- This part closes the right wing tip of a small unmanned aircraft, ties skins and spars together there, and carries a fin.
- Datum: x from the centre plane, y forward from the fins' rear edge, z from the floor. The fin's inner face is at x 402.5.
- Tip section: leading edge y 215, trailing edge y -1, about 45 thick. The skins are 0.9 thick.
- Two spar tubes end at x 401: 12 mm at y 172, z 61, and 6 mm at y 66, z 59.
- The foam core ends at x 397.5. From x 335 outward it is open from skin to skin between about y 44 and y 202, which leaves room round the spars.
- The elevon ends at about x 395 and needs 1.5 mm of room. Outside it the wing needs a fixed trailing edge.
- The fin has two blind holes, 4 mm wide and 1.5 deep, at y 84, z 66 and y 152, z 69.
- A film aerial, 50 x 12 x 1, sits inside at y 118, z 69.
- The 30 g fin sees 20 g when the parachute opens, about 6 N.
- Outdoors, in drizzle; 200 a year.

The forces are small, so the rib's work is to give every neighbour enough bonding area at little mass. Sintered PA12 makes closed web, sockets and trailing edge in one piece.

The rib is 5 mm deep. Between rear spar and nose it is hollowed to a 0.8 mm web inside a rim about 2.4 mm thick, which takes the skins. The aerial lies on that web, with only thin nylon and the fin outside it. A post from rim to rim backs each spar.

A 5 mm rib alone would grip the tubes over too short a length. Sleeves therefore reach 24 mm inward, with 0.2 mm of play for adhesive and a flared mouth that finds the tube as the tip slides on. About 22 mm of each tube is held.

Two 3.8 mm pegs, 1.4 mm long, place the fin while its bond sets. A narrow stub behind the hinge line carries the trailing edge past the elevon.

CAD program (build123d, mm):

```python
"""Right tip rib."""

import functools
import math
from build123d import *

SPAN, BODY_W, FIN_T = 810, 50, 2.5
ROOT_X, TIP_X = BODY_W / 2, SPAN / 2 - FIN_T
CHORD_Z = 61  # height of the leading edge, where the two skins meet
STATIONS = (0, 0.03, 0.12, 0.3, 0.55, 0.85, 1)  # shares of the chord; the heights below are taken from CHORD_Z
ROOT = dict(nose=311, tail=4, top=(0, 16, 31, 39, 27.5, 3.5, -9.5), bottom=(0, -14, -25, -32, -32, -23, -12))
TIP = dict(nose=215, tail=-1, top=(0, 14, 26.5, 32, 26, 6.5, -2), bottom=(0, -6.5, -11, -13, -13, -11.5, -4.5))
SEAM = 0.15  # bond line at a skin's edge
CORE_IN, RIB_IN = 1.1, 1.5  # how far what is bonded to the skins, and other rigid pieces, lie under the outer surface
MAIN_SPAR = dict(y=172, z=61, d=12, wall=1)
REAR_SPAR = dict(y=66, z=59, d=6, wall=0.5)
SPAR_PLAY = 0.2
TIP_RIB_T = 5
TIP_WEB = 0.8
TIP_RIM = 2
SLEEVE_L, SLEEVE_WALL = 24, 1.5  # the tip rib's sockets for the spars
TIP_STUB_Y = 4
FIN_PEGS, PEG_D, PEG_L = ((84, 66), (152, 69)), 4, 1.4  # y, z of the pegs that locate a fin while it is bonded
ELEVON_L = 341
END_GAP = 1.5
HINGE_GAP = 2
HINGE_SWEEP, HINGE_RISE = 2.4, 0.6
HINGE = Plane(Pos(54, 47.5, 62.6) * Rot(0, 0, -HINGE_SWEEP) * Rot(0, -HINGE_RISE, 0))
NOSE_Y = 369
BOND = 0.1  # play of pins that are bonded in
UP = (Align.CENTER, Align.CENTER, Align.MIN)
FAR = 100


def between(key, x):
    """A size of the wing section at x."""
    share = (x - ROOT_X) / (TIP_X - ROOT_X)
    mix = lambda a, b: a + (b - a) * share
    return [*map(mix, ROOT[key], TIP[key])] if key in ("top", "bottom") else mix(ROOT[key], TIP[key])


def surface(x, side, wall):
    """The top or bottom line of the section at x, from the nose aft, lying wall under the outside."""
    nose, chord = between("nose", x), between("nose", x) - between("tail", x)
    points = [Vector(nose - s * chord, CHORD_Z + h) for s, h in zip(STATIONS, between(side, x))]
    steps = [math.sqrt(s) for s in STATIONS]
    ends = [Vector(0, (points[1].Y - CHORD_Z) / steps[1]), Vector(-2 * chord, (points[-1].Y - points[-2].Y) / (1 - steps[-2]))]
    line = Edge.make_spline(points, ends, parameters=steps, scale=False)
    if not wall:
        return line
    steps, inward = [0.99 * k / 24 for k in range(25)], wall if side == "top" else -wall
    spots = [(line.position_at(0), ends[0])] + [(Vector(line.geom_adaptor().Value(u)), line.derivative_at(line.param_at_point(Vector(line.geom_adaptor().Value(u))), 1)) for u in steps[1:]]
    points = [p + Vector(-way.Y, way.X).normalized() * inward for p, way in spots]
    return Edge.make_spline(points, ends, parameters=steps, scale=False)


@functools.cache
def aerofoil(x, wall=0.0):
    top, bottom = surface(x, "top", wall), surface(x, "bottom", wall)
    return Face(Wire([top, Edge.make_line(top @ 1, bottom @ 1), bottom]))


@functools.cache
def wing(wall=0.0):
    """The right half wing with its elevon, running a little past both ends; with wall, what lies that deep inside it."""
    with BuildPart() as form:
        for x in (ROOT_X - 6 - wall, TIP_X + 6 + wall):
            with BuildSketch(Plane.YZ.offset(x)):
                add(aerofoil(x, wall))
        loft(ruled=True)
    return form.part


def block(xs, ys, zs, plane=Plane.XY, radius=0):
    """A block between these limits on plane, with round upright edges."""
    with BuildPart() as part:
        with BuildSketch(plane.offset(zs[0])):
            with Locations((sum(xs) / 2, sum(ys) / 2)):
                RectangleRounded(xs[1] - xs[0], ys[1] - ys[0], radius) if radius else Rectangle(xs[1] - xs[0], ys[1] - ys[0])
        extrude(amount=zs[1] - zs[0])
    return part.part


def about(size, middle=0):
    return middle - size / 2, middle + size / 2


def fixed_wing(xs, zs=(0, 2 * CHORD_Z), gap=HINGE_GAP / 2):
    """The room ahead of the hinge line."""
    with BuildPart() as room:
        add(block(xs, (0, NOSE_Y), zs))
        split(bisect_by=Plane(HINGE.from_local_coords((0, gap, 0)), z_dir=HINGE.y_dir))
    return room.part


@functools.cache
def make_right_tip_rib():
    """Closes the tip. It is bonded to both skins and by two sleeves to the spars, and carries the fin and the fixed trailing edge outside the elevon."""
    inner, mouth = Plane.YZ.offset(TIP_X - TIP_RIB_T), Plane.YZ.offset(TIP_X - SLEEVE_L)
    with BuildPart() as rib:
        add(fixed_wing((TIP_X - TIP_RIB_T, TIP_X), gap=0))
        add(wing(CORE_IN), mode=Mode.INTERSECT)
        with BuildPart():
            add(block((ELEVON_L + END_GAP, ELEVON_L + 20), (-FAR, HINGE_GAP / 2 - SEAM), about(FAR), HINGE))
            add(block((0, TIP_X), (TIP_STUB_Y, FAR), (0, FAR)), mode=Mode.INTERSECT)
            add(wing(), mode=Mode.INTERSECT)
        with BuildSketch(inner):
            with Locations((0, TIP_RIM)):
                add(aerofoil(TIP_X, RIB_IN))
            with Locations((0, -TIP_RIM)):
                add(aerofoil(TIP_X, RIB_IN), mode=Mode.INTERSECT)
            with Locations((REAR_SPAR["y"], CHORD_Z)):
                Rectangle(TIP["nose"] - REAR_SPAR["y"] - 10, FAR, align=(Align.MIN, Align.CENTER), mode=Mode.INTERSECT)
            for size in (MAIN_SPAR, REAR_SPAR):  # a post from rim to rim at each spar
                with Locations((size["y"], size["z"])):
                    Rectangle(size["d"], FAR, mode=Mode.SUBTRACT)
            with Locations(FIN_PEGS):
                Circle(PEG_D, mode=Mode.SUBTRACT)
        extrude(amount=TIP_RIB_T - TIP_WEB, mode=Mode.SUBTRACT)
        with BuildSketch(mouth):
            for size in (MAIN_SPAR, REAR_SPAR):
                with Locations((size["y"], size["z"])):
                    Circle(size["d"] / 2 + SLEEVE_WALL)
        extrude(amount=SLEEVE_L - TIP_WEB / 2)
        for size in (MAIN_SPAR, REAR_SPAR):
            with Locations(Location((mouth.origin.X, size["y"], size["z"]), (0, -90, 0))):
                CounterSinkHole((size["d"] + SPAR_PLAY) / 2, size["d"] / 2 + 0.7, SLEEVE_L - TIP_WEB, 90)
        with Locations(inner.offset(TIP_RIB_T)), Locations(FIN_PEGS):
            Cylinder((PEG_D - 2 * BOND) / 2, PEG_L, align=UP)
        chamfer(rib.edges().group_by(Axis.X)[-1], 0.3)
    return rib.part


result = make_right_tip_rib()
```
